- A standing axle for a belt idler, held between two fork arms.
- All positions are from the axle's middle.
- Fork arms: inner faces at ±37, each 10 thick with an 11 mm hole for an M10 x 25 screw.
- Bearings: two 6204, bore 20, from 18 to 32 on each side. Their inner rings slide on and may be touched only inside 28.6 diameter.
- A loose spacer with a 20.5 bore sits in the gap between each bearing and its arm.
- Load: 3 kN on each bearing from the belt at rest, and up to 4.9 kN when the drive pushes the carriage with its peak of 4.4 kN into the stops at the idler's end; always in one direction.
- The axle must not turn.
- 12 a year.

Clamping the axle end to end lets the fork arms stay plain plates. It is 74 long, exactly the gap between them, and each end is tapped M10, 20 deep. A well-tightened M10 of class 8.8 presses with about 25 kN, so friction at 0.15 holds 3.8 kN. That is enough for the belt at rest, but at the 4.9 kN peak the axle would slip in the arms' 11 mm holes. The screws must therefore be class 12.9, on hardened washers: they press with about 43 kN, which holds 6.4 kN. That margin is modest, so the screws need a torque wrench.

The ends are 20 in diameter, turned to h6 so that the inner rings slide on. The middle is 26 in diameter and 36 long. It keeps the bearings apart and touches only their inner rings.

Each bearing's centre is 12 from the arm, which makes 59 Nm at the peak. With the thread's hole taken out, the 20 mm end has 736 mm³, so the stress is 80 MPa. C45 carries that easily and gives a harder seat and stronger threads than mild steel. Everything is turned from bar, with 0.5 mm chamfers to start the bearings.

The model, in build123d:

```python
"""Idler axle."""

import math
from collections import namedtuple
from functools import cache
from itertools import pairwise
from build123d import *

PITCH = {3: 0.5, 5: 0.8, 6: 1, 8: 1.25, 10: 1.5, 12: 1.75, 16: 2, 20: 2.5}
Bearing = namedtuple("Bearing", "bore d w ring")
B6204 = Bearing(20, 47, 14, 28.6)
IDLER_W, FORK_GAP = 64, 74
IDLER_SHOULDER_D = 26
AXLE_THREAD = 20
AXLE_DRILL = 26
Z = Vector(0, 0, 1)
STANDING = (Align.CENTER, Align.CENTER, Align.MIN)
CUT = Mode.SUBTRACT


def tap_drill(d):
    return round(d - PITCH[d] + 0.01, 1)


def rods(points, along, d, length, mode=Mode.ADD):
    """Cylinders that start at the points and run along a direction."""
    with Locations(*[Plane(Vector(p), z_dir=along) for p in points]):
        Cylinder(d / 2, length, align=STANDING, mode=mode)


def holes(points, along, d, depth):
    rods(points, along, d, depth, CUT)


def drilled(points, along, d, depth):
    """Blind holes that end in the point of a 118 degree drill."""
    holes(points, along, d, depth)
    with Locations(*[Plane(Vector(p) + along * depth, z_dir=along) for p in points]):
        Cone(d / 2, 0, d / 2 / math.tan(math.radians(59)), align=STANDING, mode=CUT)


def outline(points, plane=Plane.XY, radius=0):
    """Sketch of a polygon, with its corners rounded if a radius is given."""
    area = sum(a[0] * b[1] - a[1] * b[0] for a, b in pairwise([*points, points[0]]))
    with BuildSketch(plane) as sketch:
        Polygon(*(points if area > 0 else points[::-1]), align=None)
        if radius:
            fillet(sketch.vertices(), radius)
    return sketch.sketch


def turned(points):
    """Sketch of a half section (radius, z), to be revolved about z."""
    return outline(points, Plane.XZ)


def idler_axle_profile():
    end, seat = FORK_GAP / 2, IDLER_W / 2 - B6204.w
    return [(B6204.bore / 2 - 0.5, end), (B6204.bore / 2, end - 0.5), (B6204.bore / 2, seat), (IDLER_SHOULDER_D / 2, seat)]


@cache
def make_idler_axle():
    half = [(0, FORK_GAP / 2), *idler_axle_profile()]
    with BuildPart() as axle:
        revolve(turned(half + [(r, -z) for r, z in half[::-1]]), Axis.Z)
        for side in (-1, 1):
            drilled([Z * side * FORK_GAP / 2], -Z * side, tap_drill(10), AXLE_DRILL)
            holes([Z * side * FORK_GAP / 2], -Z * side, 10, AXLE_THREAD)
    return axle.part


result = make_idler_axle()
```
